The drone stands on two of these, one under each pair of legs.

From the middle of its length, the legs' fittings sit at ±100 mm. Each is 39 mm long with an 18.1 mm bore, bonded on, and has an M3 key screw at its middle, pointing up and outboard along the same line on both. Outside each fitting goes a foam sleeve, 130 mm long with an 18 mm bore, and the sleeves are what touches the ground. Rubber plugs close the ends. A hard level landing puts 1.1 kN through each leg. Stones, mud and fertiliser are normal, and it will be among the first things a renter damages. The yearly need is 400.

Fittings and sleeves lie end to end, so the length adds up: each fitting ends at 119.5 mm, and a 130 mm sleeve with 0.5 mm of play brings the end to 250 mm. The skid is a 500 mm length of 18 mm tube, sawn from stock.

The load case is the sleeve pushing up outside the fitting. If the ground presses evenly, 1.1 kN acts 65 mm from the fitting's edge and makes 72 N m. With a 1.5 mm wall the section modulus is 296 mm³, so the stress is about 243 MPa. 6061-T6 typically yields at 276 MPa, but only 240 MPa is guaranteed: such a skid has nothing to spare in a hard landing. So the wall is 2 mm. That raises the section modulus to 363 mm³ and brings the stress down to 198 MPa. It also leaves a 14 mm bore, so I ask the plugs' designer for the size that fits 18 x 2 mm tube.

A stone under a sleeve's outer end doubles the lever to 130 mm. That makes 143 N m and 394 MPa even with the 2 mm wall, and bends the skid. I accept that for a plain tube that is easily sawn again.

Two 3.2 mm holes, 150 mm from each end, take the key screws. They go through one wall only and lie in line, so both legs come out at the same splay.

The part in CadQuery (millimetres):

```python
"""Skid. It runs along z from one end, so its middle is at z = 250; the key holes face +x, which is up and outboard on the drone."""

import cadquery as cq

KEY_HOLE = 3.2
LEG_D = 18
SKID_WALL = 2  # 1.5 would have nothing to spare in a hard landing
LEG_Y = 100
SKID_L = 500

SKID_KEYS = [(0, SKID_L / 2 + end * LEG_Y) for end in (-1, 1)]

stock = (
    cq.Workplane("XY")
    .circle(LEG_D / 2)
    .circle(LEG_D / 2 - SKID_WALL)
    .extrude(SKID_L)
)
drilled = cq.Workplane("YZ").pushPoints(SKID_KEYS).circle(KEY_HOLE / 2).extrude(LEG_D)

result = stock.cut(drilled)
```
